This is the last turning piece of a pouch-picking robot: customers bolt their grippers to it. Heights count up from the tool face.

- Tool face to ISO 9409-1-31.5-4-M5: four M5 on a 31.5 mm circle, a 5 mm dowel on the same circle, a 20 H7 pilot 6 mm deep and a 40 h8 rim.
- The gearbox's cover starts at 12 mm and holds a lip seal for a 30 mm shaft, up to 19 mm.
- Bearing 6005 (25 mm bore) from 23 to 35 mm; bearing 6003 (17 mm bore) from 77 to 87 mm.
- Between them, a spacer and a bevel gear with a 20 mm bore and a 6 × 6 × 28 mm key.
- On the upper bearing's inner ring, a washer 22 mm across and 3 mm thick, for an M6 × 20 screw.

Gear and bearings must be drawn tight without play. An emergency stop puts 400 N sideways, 175 mm below the face. Torque peaks at 31 N·m. Washed down daily. 300 a year.

Flange and spindle are one piece, so no joint between them can slip or let water in. Stainless 420, bought tempered, stands washing and can be hardened locally. I turn it from bar, harden the seal's track, and grind track, seats and pilot.

The diameters fall from 30 to 25, 20 and 17 mm, so everything slides on from the top. One M6 screw in the end draws bearings, spacer and gear against the shoulder at 23 mm. Each seat stops 0.5 mm short, so the screw clamps the stack and not the spindle. The thread starts 4 mm down, which gives the screw more length to stretch.

The stop load bends the spindle most where it steps to 20 mm, just above the lower bearing: about 73 N·m/785 mm³ = 93 MPa. The steel bears that easily. The rim is 11 mm thick and clears the cover by 1 mm.

The model, in CadQuery:

```python
"""Tool flange. ISO 9409-1-31.5-4-M5, in one with the spindle; z = 0 is the face. A screw at its top draws bearings, spacer and gear against the seal's track."""

import math
import cadquery as cq

LEAD = 0.5
K5 = 0.01
PITCH = {3: 0.5, 4: 0.7, 5: 0.8, 6: 1, 8: 1.25, 10: 1.5, 12: 1.75, 16: 2}
TAP_DRILL = {3: 2.5, 4: 3.3, 5: 4.2, 6: 5, 8: 6.8, 10: 8.5, 12: 10.2, 16: 14}
CLEAR = {3: 3.4, 4: 4.5, 5: 5.5, 6: 6.6, 8: 9, 10: 11, 16: 17.5}
BEARINGS = {6205: (25, 52, 15), 6203: (17, 40, 12), 6005: (25, 47, 12), 6003: (17, 35, 10), 6001: (12, 28, 8), 6901: (12, 24, 6), 606: (6, 17, 6), 608: (8, 22, 7)}
TOP_BEARING_Z = -35
LOW_BEARING_Z = -89
GEAR_BORE = 20
OUTPUT_KEY = 6
OUTPUT_KEY_LONG = 28
FLANGE_SEAL = (30, 40, 7)
FLANGE_Z = -112
FLANGE_T = 11
MARK_W = 1.5
SPINDLE_GRIP = 4
SPINDLE_THREAD = 19
TOOL_CIRCLE, TOOL_PILOT, PILOT_DEEP, FLANGE_D = 31.5, 20, 6, 40  # ISO 9409-1-31.5-4-M5: pilot H7, rim h8


def sin(angle):
    return math.sin(math.radians(angle))


def cos(angle):
    return math.cos(math.radians(angle))


def polar(r, angle):
    return r * cos(angle), r * sin(angle)


def circle_of(count, diameter, start=0):
    return [polar(diameter / 2, start + k * 360 / count) for k in range(count)]


def tapped(work, points, size, depth):
    """A blind tapped hole: the thread at its major diameter, and the drilled run-out under it."""
    return (
        work.pushPoints(points).hole(size, depth)
        .pushPoints(points).hole(TAP_DRILL[size], depth + 2 * PITCH[size])
    )


def key_seat(d, z, width, long):
    """A DIN 6885 seat in a shaft, on its +x side."""
    return cq.Workplane("YZ", origin=(d / 2 - key_depth(width), 0, z)).slot2D(long, width, 90).extrude(width)


def key_depth(width):
    return width / 2 + 0.5


GEAR_KEY_Z, SPINDLE_TOP = TOP_BEARING_Z - 4 - OUTPUT_KEY_LONG / 2, TOP_BEARING_Z + BEARINGS[6003][2]
TOOL_SCREWS = circle_of(4, TOOL_CIRCLE, 45)
TOOL_DOWEL = (TOOL_CIRCLE / 2, 0)
FLANGE_MARK = (FLANGE_D / 2, 0, FLANGE_T - 2.5)

z = lambda height: height - FLANGE_Z
low, top, gear, rim = BEARINGS[6005][0] + K5, BEARINGS[6003][0] + K5, GEAR_BORE - 0.02, FLANGE_D - 0.02
step, end = z(LOW_BEARING_Z) + BEARINGS[6005][2] - 0.5, z(SPINDLE_TOP) - 0.5
shoulder = z(TOP_BEARING_Z) - 0.5

# the flange and its pilot
flange = (
    cq.Workplane("XY")
    .circle(rim / 2).extrude(FLANGE_T)
    .edges("%CIRCLE").chamfer(LEAD)
    .faces("<Z").workplane().hole(TOOL_PILOT, PILOT_DEEP)
    .faces("<Z").edges(cq.selectors.RadiusNthSelector(0)).chamfer(LEAD)
)

# the spindle: seal track, low bearing, gear, top bearing
flange = (
    flange
    .faces(">Z").workplane().circle(FLANGE_SEAL[0] / 2).extrude(z(LOW_BEARING_Z) - FLANGE_T)
    .faces(">Z").edges().chamfer(1)
    .faces(">Z").workplane().circle(low / 2).extrude(step - z(LOW_BEARING_Z))
    .faces(">Z").edges().chamfer(LEAD)
    .faces(">Z").workplane().circle(gear / 2).extrude(shoulder - step)
    .faces(">Z").edges().chamfer(LEAD)
    .faces(">Z").workplane().circle(top / 2).extrude(end - shoulder)
    .faces(">Z").edges().chamfer(LEAD)
)
flange = flange.cut(key_seat(GEAR_BORE, z(GEAR_KEY_Z), OUTPUT_KEY, OUTPUT_KEY_LONG))

flange = tapped(flange.faces(">Z").workplane(), [(0, 0)], 6, SPINDLE_THREAD)
flange = flange.pushPoints([(0, 0)]).hole(CLEAR[6], SPINDLE_GRIP)  # lets the screw stretch over more than its diameter

flange = tapped(flange.faces("<Z").workplane(), TOOL_SCREWS, 5, 7.5)
flange = flange.pushPoints([TOOL_DOWEL]).hole(5, 6)

flange = flange.cut(cq.Workplane("YZ", origin=FLANGE_MARK).circle(MARK_W / 2).extrude(-1))  # its zero mark

result = flange
```
